- Closes the middle of a welding cell's base frame, so that people can walk on it and spatter stays out.
- Datum: the frame's near edge and its centreline; the frame ends at 2,470 mm.
- Cross rails carry it, all in one plane, at 650–790, 1,080–1,220, 1,510–1,650, 1,850–1,990 and 2,330–2,470 mm.
- A thick positioner plate ends at 760 mm.
- Side decks begin 301 mm either side of the centreline, as far as 1,850 mm.
- From there on, two arm plates begin 248 mm either side.
- Load: one person, 1 kN on a foot.
- 20 a year.

The plates around it set the outline, a T: 598 mm wide from 761 to 1,849 mm, then 494 mm wide to 2,460. That leaves 1 mm to each thick plate and 2 mm to the side decks, for cutting and welding tolerance. At the rear it stops 10 mm short of the frame's end, which leaves a ledge for the weld.

Thickness is the real choice. The widest gap between cross rails is 340 mm. A 1 kN foot in its middle gives 1,000 x 340/4 = 85 N m. Spread over a strip as wide as the gap, 4 mm plate sees about 94 MPa, well below the 235 MPa at which S235 yields, and gives about 2 mm. The long edges are the worse place, since nothing holds them up between the rails. A foot whose middle is 50 mm in from one has a strip of only 340/2 + 50 = 220 mm, so the plate sees about 145 MPa there and gives about 3 mm. That still holds, and 4 mm stays.

It is laser-cut in one piece. Its edges are broken by 0.4 mm on both faces, since hands meet them, and it is painted after welding.

The model, in CadQuery:

```python
"""Middle deck."""

import cadquery as cq

EDGE_BREAK = 0.4

SKID_LONG = 2470
DECK_T = 4
BEAM_AT, BEAM_PAD = cq.Vector(0, 390, 0), 740
ARM_PAD = (248, 1850)
DECK_SEAM = 300
DECK_GAP = 1  # from a deck plate to each pad, and to the middle of a seam


def make_middle_deck():
    seam, pad_x, pad_y = (v - DECK_GAP for v in (DECK_SEAM, *ARM_PAD))
    half = [(seam, BEAM_AT.y + BEAM_PAD / 2 + DECK_GAP), (seam, pad_y), (pad_x, pad_y), (pad_x, SKID_LONG - 10)]
    return (
        cq.Workplane("XY")
        .polyline(half + [(-x, y) for x, y in half[::-1]])
        .close()
        .extrude(DECK_T)
        .faces("<Z or >Z")
        .edges()
        .chamfer(EDGE_BREAK)
    )


result = make_middle_deck()
```
